- Front skin of a glued sandwich panel for a wall whiteboard. People write on it, wipe it with dry felt and hold paper on it with magnets.
- Datum: the edge of the foam core behind it, 1467 x 967 mm, with its corners cut off at 45 degrees, 56 mm along each side.
- It is glued to the core over its whole area. It may slip 1 mm in any direction while the glue sets, and must not then stand out past the core.
- A frame hides at least the outer 27 mm of the core. Corner pieces hide the cut corners.
- A hand pushes with 50 N. The core and a back skin share the bending.
- Mass: at most 3.5 kg.
- Indoors, 5 to 35 °C, with damp cleaning.
- 20,000 a year.

Magnets call for steel, and the mass limit sets how much. The sheet covers 1.41 m2, so 0.25 mm weighs 2.8 kg, while 0.4 mm would weigh 4.4 kg. The core gives the stiffness, so the thin sheet will do, though a hard point such as a knuckle can dent it.

I buy galvanised coil with the dry-wipe lacquer already baked on and a film over it, and only cut it. That gives an even coat without painting, and the zinc protects the steel in damp rooms. The cut edges are bare, but the frame hides them.

The outline is 1465 x 965 mm, 1 mm inside the core on each side, so a sheet that slips in the press still ends flush at worst. The corners are cut at 45 degrees like the core's. All cuts are straight, and there are no holes or folds.

CAD program (FreeCAD, mm):

```python
"""Writing sheet, centred on the core's outline; its glued back lies at z = 0 and its lacquered face is up."""

import FreeCAD as App
import Part
from FreeCAD import Vector

WIDTH, HEIGHT = 1500, 1000
FACE_T = 0.25
PANEL_W, PANEL_H = WIDTH - 33, HEIGHT - 33  # the core, with 1.6 of play in the frame
PANEL_CUT = 56  # corners cut off to clear the corner pieces
SKIN_IN = 1  # the sheets end inside the core's edge, so they may slip this far in gluing
thickness = FACE_T
inset = SKIN_IN

x = PANEL_W / 2 - inset
y = PANEL_H / 2 - inset
outline = Part.makePolygon([
    Vector(-x + PANEL_CUT, -y, 0),
    Vector(x - PANEL_CUT, -y, 0),
    Vector(x, -y + PANEL_CUT, 0),
    Vector(x, y - PANEL_CUT, 0),
    Vector(x - PANEL_CUT, y, 0),
    Vector(-x + PANEL_CUT, y, 0),
    Vector(-x, y - PANEL_CUT, 0),
    Vector(-x, -y + PANEL_CUT, 0),
    Vector(-x + PANEL_CUT, -y, 0),
])

result = Part.Face(outline).extrude(Vector(0, 0, thickness))
Part.show(result)
```
